A 25 kg spraying drone stands on two skids, and this is one of them. It must keep the drone from pitching over: ground contact has to reach at least 200 mm to each side of its middle, and the folded drone has to fit a 700 mm box.

Two legs join it through fittings centred 66 mm to each side of the middle. These fittings have 20.2 mm bores and 3.4 mm cross holes, square to the legs. The legs lean 22.5° from upright.

A rubber cap goes over each end. It has a 19.6 mm bore, adds 6 mm to the length, and touches the ground from 4 to 15 mm inboard of the skid's end. Nothing else touches. A hard landing puts 123 N on each leg. The skid lies in mud and chemicals. Yearly quantity: 6,000.

Bores of 20.2 and 19.6 mm settle the outside at 20 mm. I make the skid 474 mm long. The caps then touch the ground at least 221 mm from the middle, and the whole is 486 mm long with both caps on, well inside the box.

Since only the caps touch, the skid is a beam with its supports near the ends. In a landing each leg presses 123 N, up to 167 mm from the support: 20.5 N m, the same all the way between the legs. A 2 mm wall has a section modulus of 464 mm³, so the stress is 44 MPa, low for 6061-T6. The skid weighs 145 g.

The two 3.4 mm cross holes lie 22.5° from level, near the neutral axis, so they weaken it little.

Tube is sawn to length, drilled in a jig and anodised. It needs no bends, as the caps form the feet.

CAD program (CadQuery, mm):

```python
"""Skid. The origin is at its middle, x runs along it, and z runs up the legs, 22.5° from upright."""

import cadquery as cq

CLEAR_M3 = 3.4
LEG_X = 66
SKID_D = 20
SKID_LENGTH = 474
GEAR_WALL = 2


def both(size):
    return -size, size


def drill(holes):
    """Holes that are cut after moulding or sawing."""
    return cq.Workplane("XZ").pushPoints(holes).circle(CLEAR_M3 / 2).extrude(SKID_D / 2 + 2, both=True)


SKID_HOLES = [(x, 0) for x in both(LEG_X)]

part = (
    cq.Workplane("YZ")
    .circle(SKID_D / 2)
    .circle(SKID_D / 2 - GEAR_WALL)
    .extrude(SKID_LENGTH / 2, both=True)
    .cut(drill(SKID_HOLES))
)

result = part
```
